On a two-blade tail rotor a rod slides through the hollow shaft and sets the blades' pitch. Design the cross-piece on the rod's outer end that works both blades at once.

Coordinates are from the shaft's axis, x along the blades.
- Rod: 4 mm threaded end beyond a 5.8 mm shoulder; a lock nut goes on outside.
- A fixed 3 mm pin, parallel to the shaft at x = 11.6, makes your piece turn with the rotor while it slides ±4.7 mm.
- Two ball links run back to the blade grips. Ball centres are at (24, 18) and (-24, -18). Each ball is held by an M3 screw along y and needs a flat seat 6.5 mm from its centre, toward the axis.

It turns at 5,000 rpm in the open. A stalled servo pushes with 229 N, shared by the links. One a machine, 12 a year.

At 5,000 rpm balance comes first, so the outline is the same after half a turn. I give it two 3.1 mm pin holes, at x = ±11.6, although only one has a pin.

It is milled from 7075-T6 plate, 8 mm thick. A bar 11 mm wide runs across the shaft, and each end rises to a flat at y = ±11.5, which is the ball's seat. M3 threads 8 mm deep go in from these flats.

The middle hole is 4 mm, and the rod's shoulder and nut clamp the plate there. That is also the weakest section. Each link pulls with 115 N at 24 mm, 2,760 N mm. Over (11 - 4) × 8² / 6 = 75 mm³ it makes 37 MPa. The balls also stand 18 mm off the bar's axis, on opposite sides, and twist it with 115 × 18 = 2,070 N mm. Reckoned on a solid 7 x 8 mm, that adds 2,070 / (0.21 × 8 × 7²) = 25 MPa of shear. Together they come to √(37² + 3 × 25²) = 57 MPa, low enough for a load that reverses: 7075-T6 bears some 160 MPa.

The pin holes are 0.1 mm over the pin, so the plate slides freely.

The part in FreeCAD (millimetres):

```python
"""Pitch spider. x along the tail blades, y toward a leading edge, z along the shaft."""

import math
import FreeCAD as App
import Part
from FreeCAD import Vector

Y = Vector(0, 1, 0)
Z = Vector(0, 0, 1)
PITCH = {3: 0.5, 4: 0.7, 5: 0.8, 6: 1.0, 8: 1.25, 10: 1.5}  # metric coarse threads
LEAD_IN = 0.5
CUTTER_R = 3.4
SIDES = (-1, 1)


def drilled(part, at, along, d, depth):
    return part.cut(Part.makeCylinder(d / 2, depth, at, along))


def seat(part, at, along, d, depth):
    """A reamed or bored hole with its lead-in."""
    part = drilled(part, at, along, d, depth)
    return part.cut(Part.makeCone(d / 2 + LEAD_IN, d / 2, LEAD_IN, at, along))


def tapped(part, at, along, d, depth):
    """A blind thread, with the tap drill running on beyond it."""
    pitch = PITCH[d]
    part = drilled(part, at, along, d, depth)
    return drilled(part, at, along, round(d - pitch, 1), depth + 2.5 * pitch)


def rounded_line(points, radii):
    """Straights through the points, with an arc of the given radius at each corner."""
    marks, edges = [], []
    for k, radius in enumerate(radii):
        back = (points[k - 1] - points[k]).normalize()
        on = (points[(k + 1) % len(points)] - points[k]).normalize()
        half = back.getAngle(on) / 2
        run = radius / math.tan(half)
        crown = (back + on).normalize() * (radius / math.sin(half) - radius)
        marks.append((points[k] + back * run, points[k] + crown, points[k] + on * run))
    for (start, crown, end), following in zip(marks, marks[1:] + marks[:1]):
        edges.append(Part.Arc(start, crown, end).toShape())
        edges.append(Part.LineSegment(end, following[0]).toShape())
    return edges


def outline(corners):
    """A face in XY through corners (x, y, radius)."""
    points = [Vector(x, y, 0) for x, y, r in corners]
    radii = [r for x, y, r in corners]
    return Part.Face(Part.Wire(rounded_line(points, radii)))


SPIDER_PIN_HOLE = 3.1
TAIL_PIN_X = 11.6
TAIL_GRIP_FLAT = 11.5
TAIL_BALL_X = 24
SPIDER_T = 8

half = [
    (TAIL_BALL_X + 4, TAIL_GRIP_FLAT, 1),
    (TAIL_BALL_X - 4, TAIL_GRIP_FLAT, 1),
    (TAIL_BALL_X - 8, 5.5, CUTTER_R),
    (-TAIL_PIN_X - 2, 5.5, 8),
    (-TAIL_BALL_X - 4, -1, 3),
]
profile = outline(half + [(-x, -y, r) for x, y, r in half])
spider = profile.translated(Z * (-SPIDER_T / 2)).extrude(Z * SPIDER_T)
spider = seat(spider, Z * (SPIDER_T / 2), Z * -1, 4, SPIDER_T)
for side in SIDES:
    spider = drilled(spider, Vector(side * TAIL_PIN_X, 0, -SPIDER_T / 2), Z, SPIDER_PIN_HOLE, SPIDER_T)
    spider = tapped(spider, Vector(side * TAIL_BALL_X, side * TAIL_GRIP_FLAT, 0), Y * -side, 3, 8)

result = spider
Part.show(result)
```
